One of the two pivots on which a robot's spring balancer swings. Datum: the outer face of the casting's wall, positive inward.

The wall is 44 mm thick, with a 44 mm H7 bore and six M8 threads on a 100 mm circle in a face 128 mm across. Beyond it hangs the balancer, with a dry, lined bush of 22 mm bore between 46 and 71. The pivot must go in from outside after the balancer has been lifted into place, and must keep it from drifting sideways by more than about 1 mm.

The balancer pulls with 14.5 kN, half of it on this pivot, and swings between 17° down and 22° up as the arm moves. Nobody will grease it. 300 a year.

Everything that passes the wall must fit its 44 mm bore, so the pivot is a stepped pin with a flange outside. It is turned from 42CrMo4 and then ground, because a dry bush wears on a rough journal.

The 43.96 mm seat fills the wall and ends at 45 mm. Its shoulder stands 1 mm from the bush, and limits the sideways drift.

The journal is 21.96 mm across and 26 mm long. With 7.3 kN about 14 mm from its root it bends with just under 100 MPa, and the bush sees 14 MPa. A 1 mm radius eases the root.

On a plain shoulder that radius would fill the gap before it. The bush has a chamfer of only 0.4 mm, so after some 0.6 mm of drift its lined edge would run up the radius, and the shoulder would never be reached. So the shoulder is turned back by 1 mm round the journal, out to 28 mm across, with the radius at the bottom of this recess. The balancer's steel boss meets the shoulder, and the lining touches nothing but the journal. The root lies 1 mm deeper for it, which adds 7 MPa to the bending.

The flange is 124 x 10 mm, with six 9 mm holes and a raised centre of 64 mm. The seat carries the side load, so the screws only keep the pin from backing out or turning.

CAD program (OpenSCAD, mm):

```openscad
// Far trunnion.

$fn = 192;

LEAD = 0.8;  // lead-in chamfer of bores and spigots
PLAY = 0.04;  // taken off a spigot's diameter
LUG_W = 44;
TRUNNION_BUSH = [22, 25];  // diameter, length
TRUNNION_SEAT = 44;
TRUNNION_FLANGE = [124, 10];  // diameter, thickness
TRUNNION_CIRCLE = 100;
TRUNNION_RECESS = [28, 1];  // in the shoulder, round the journal: its diameter, and its depth, which is the root's radius too
TRUNNION_SPIGOT = [64, 6];  // diameter, length
M8_CLEARANCE = 9;
TRUNNION_JOURNAL = TRUNNION_BUSH[0] - PLAY;
eps = 0.01;

// From the face that lies on the casting's wall; the shoulder keeps the balancer in place sideways,
// and is recessed so that the bush stays off the root's radius.
module trunnion_profile(wall) {
    seat = (TRUNNION_SEAT - PLAY) / 2;
    shoulder = wall + 1;
    recess = TRUNNION_RECESS[0] / 2;
    depth = TRUNNION_RECESS[1];
    journal = TRUNNION_JOURNAL / 2;
    end = shoulder + TRUNNION_BUSH[1];
    flange = TRUNNION_FLANGE[0] / 2;
    back = -TRUNNION_FLANGE[1];
    spigot = TRUNNION_SPIGOT[0] / 2;
    bottom = back - TRUNNION_SPIGOT[1];

    polygon(concat(
        [
            [0, bottom],
            [spigot - LEAD, bottom], [spigot, bottom + LEAD],
            [spigot, back],
            [flange - LEAD, back], [flange, back + LEAD],
            [flange, -LEAD], [flange - LEAD, 0],
            [seat, 0],
            [seat, shoulder - LEAD], [seat - LEAD, shoulder],
            [recess, shoulder],
            [recess, shoulder - depth]
        ],
        // the root's radius
        [for (k = [0 : 24])
            let (a = 270 - 90 * k / 24)
            [journal + depth + depth * cos(a), shoulder + depth * sin(a)]],
        [
            [journal, end - LEAD], [journal - LEAD, end],
            [0, end]
        ]
    ));
}

module trunnion_holes() {
    for (k = [0 : 5])
        rotate([0, 0, 60 * k])
            translate([TRUNNION_CIRCLE / 2, 0, -TRUNNION_FLANGE[1] - eps])
                cylinder(d = M8_CLEARANCE, h = TRUNNION_FLANGE[1] + 2 * eps);
}

difference() {
    rotate_extrude() trunnion_profile(LUG_W);
    trunnion_holes();
}
```
